A floor robot charges through two metal contacts in its belly; design one of them. Heights are from the belly's outer face. The opening is 13.6 mm long in the driving direction and 12.6 mm wide, through a 3.2 mm floor. Inside, a 4.6 mm boss for a 2.2 mm screw ends at height 9, its axis 11.5 mm behind the opening's centre.

On the dock, a sprung contact 7 mm wide slides in from the front and presses up with about 0.8 N. It should still touch if the robot parks 2 mm to one side. The current is 1.2 A at 20 V, and a wire must be soldered on inside. The face meets damp floors, dirt and door thresholds. Each robot has two, so 600,000 a year.

One bent strip can be contact face, bracket and solder tag at once, so I blank it from 0.4 mm phosphor bronze and form it on a multi-slide. Nickel plating protects the face from damp and rubbing. At 12 mm wide, the strip carries 1.2 A through 4.8 mm², which is no load at all.

The face is 13 mm long and stands 0.4 mm below the belly, where the dock's contact meets it first. Its width leaves (12 - 7) / 2 = 2.5 mm of sideways error with full contact. The front end turns up into the opening with a rounded bend, so on a straight run neither the dock's contact nor a threshold meets a cut edge. The face's two sides are cut edges, though, and stand 0.4 mm below the belly: a robot that turns on a threshold drags them across it. So I blank the strip with its burr on the inner side and tumble it before plating.

At the back the strip rises 9.4 mm and turns rearward onto the boss, where one screw through a 2.4 mm hole holds it. The opening's edges stop it from turning. Beside the screw there is room to solder the wire.

CAD program (CadQuery, mm):

```python
"""Charging pad. x points forward from the robot's centre and z up from the floor: the belly's outer face is z = 10, and the opening's centre is x = 122, y = 0."""

import cadquery as cq

CLEAR_S = 2.4
FLOOR_Z = 10
FLOOR_TOP = 13.2
PAD_X = 122
PAD_L = 13
PAD_W = 12
PAD_T = 0.4
PAD_SCREW_X = 110.5
PAD_SEAT = 19

PAD_RADIUS = 0.8  # the inside of every bend
PAD_FACE = FLOOR_Z - PAD_T
PAD_PATH = [(PAD_SCREW_X - 3.5, PAD_SEAT), (PAD_X - PAD_L / 2, PAD_SEAT), (PAD_X - PAD_L / 2, PAD_FACE), (PAD_X + PAD_L / 2, PAD_FACE), (PAD_X + PAD_L / 2, FLOOR_TOP + 2)]

# The strip's upper side, from the same end as its underside
PAD_OVER = [
    (PAD_SCREW_X - 3.5, PAD_SEAT + PAD_T),
    (PAD_X - PAD_L / 2 + PAD_T, PAD_SEAT + PAD_T),
    (PAD_X - PAD_L / 2 + PAD_T, FLOOR_Z),
    (PAD_X + PAD_L / 2 - PAD_T, FLOOR_Z),
    (PAD_X + PAD_L / 2 - PAD_T, FLOOR_TOP + 2),
]

pad = cq.Workplane("XZ").polyline(PAD_PATH + PAD_OVER[::-1]).close().extrude(PAD_W / 2, both=True)

# Inside, then outside of the bends
for x, z in (PAD_PATH[1], PAD_OVER[2], PAD_OVER[3]):
    pad = pad.edges("|Y").edges(cq.selectors.NearestToPointSelector((x, 0, z))).fillet(PAD_RADIUS)
for x, z in (PAD_OVER[1], PAD_PATH[2], PAD_PATH[3]):
    pad = pad.edges("|Y").edges(cq.selectors.NearestToPointSelector((x, 0, z))).fillet(PAD_RADIUS + PAD_T)

# Screw hole
screw = cq.Workplane("XY", origin=(PAD_SCREW_X, 0, PAD_SEAT - 1)).circle(CLEAR_S / 2).extrude(2)

result = pad.cut(screw)
```
